Two equal walls carry the shoulder of a desk-top wooden arm and the syringe that lifts it. They turn together above a deck.

Positions as x (rearward) and height above the deck, in mm:

- Floor below: two tabs, 20 x 3, centred at (±27, 7.5).
- Bridge: one tab, 20 x 3, at (0, 28).
- Front plate: its rear face at x = -49, 3 thick, with a slot 28 high centred at height 30.
- Shoulder axle: flat shank 9 x 3, turning at (23, 35).
- Syringe cradle: flat peg 4 x 3, turning at (-36, 51).
- Load on each wall at a thumb's full push: 20 N at the cradle, about 45 N down at the axle, 57 N up at the bridge.
- The wall must not rub on the deck.
- 4,000 a year; one shape should serve both sides.

All the seats lie in one plane, so a plain 3 mm MDF plate, laser-cut, does the work. It has no handed feature, and the same piece serves left and right.

The flat pins turn in round holes. The axle's shank measures 9.5 mm across its corners and gets 9.9 mm; the cradle's peg measures 5 mm and gets 5.4 mm. That leaves 0.4 mm of play in each, and neither pin needs turning.

The lower edge stands 3 mm above the deck and leaves 2.9 mm of wood under the floor's slots. The top edge, at 59 mm, leaves 5.3 mm above the cradle's hole. The rear edge, at x = 44, stands 7 mm behind the floor's slot. At the front a tab 28 mm high passes through the front plate and ends flush with it. Fixed slots are 0.08 mm shorter than their tabs and 3.2 mm wide, for a push fit with glue.

The model, in build123d:

```python
"""Turret side."""

from build123d import *

T = 3
GRIP = 0.08  # a fixed slot is this much shorter than its tab, whose round corners lead in
GLUE_GAP = 0.2  # and this much wider than the board, for a thick sheet and a drop of wood glue
TAB = 20
PIVOT_D = 5.4
TURRET_FRONT, TURRET_REAR, TURRET_TOP = -49, 44, 59
FLOOR_Z = 2 * T
FLOOR_TAB_X = 27
BRIDGE_Z = 26.5
FRONT_Z = 30
FRONT_TAB = 28
SHOULDER = (23, 35)
SHOULDER_CRADLE = (-36, 51)
AXLE_HOLE = 9.9


def outline(corners):
    """A face through corners (x, y) or (x, y, radius), listed anticlockwise."""
    with BuildSketch(mode=Mode.PRIVATE) as face:
        Polygon(*[c[:2] for c in corners], align=None)
        for x, y, radius in (c for c in corners if len(c) == 3):
            fillet(face.vertices().sort_by_distance((x, y, 0))[0], radius)
    return face.sketch


def slot(length, angle=0, fit=(-GRIP, GLUE_GAP)):
    """A slot for a tab; the fit is along it and across it."""
    with BuildSketch(mode=Mode.PRIVATE) as face:
        Rectangle(length + fit[0], T + fit[1], rotation=angle)
    return face.sketch


with BuildPart() as side:
    with BuildSketch():
        add(outline([(TURRET_FRONT, T, 2), (TURRET_REAR, T, 4), (TURRET_REAR, TURRET_TOP, 7), (TURRET_FRONT, TURRET_TOP, 7)]))
        with Locations((TURRET_FRONT, FRONT_Z)):
            RectangleRounded(2 * T, FRONT_TAB, 0.5)
        with Locations((-FLOOR_TAB_X, FLOOR_Z + T / 2), (FLOOR_TAB_X, FLOOR_Z + T / 2), (0, BRIDGE_Z + T / 2)):
            add(slot(TAB), mode=Mode.SUBTRACT)
        with Locations(SHOULDER):
            Circle(AXLE_HOLE / 2, mode=Mode.SUBTRACT)
        with Locations(SHOULDER_CRADLE):
            Circle(PIVOT_D / 2, mode=Mode.SUBTRACT)
    extrude(amount=T / 2, both=True)

result = side.part
```
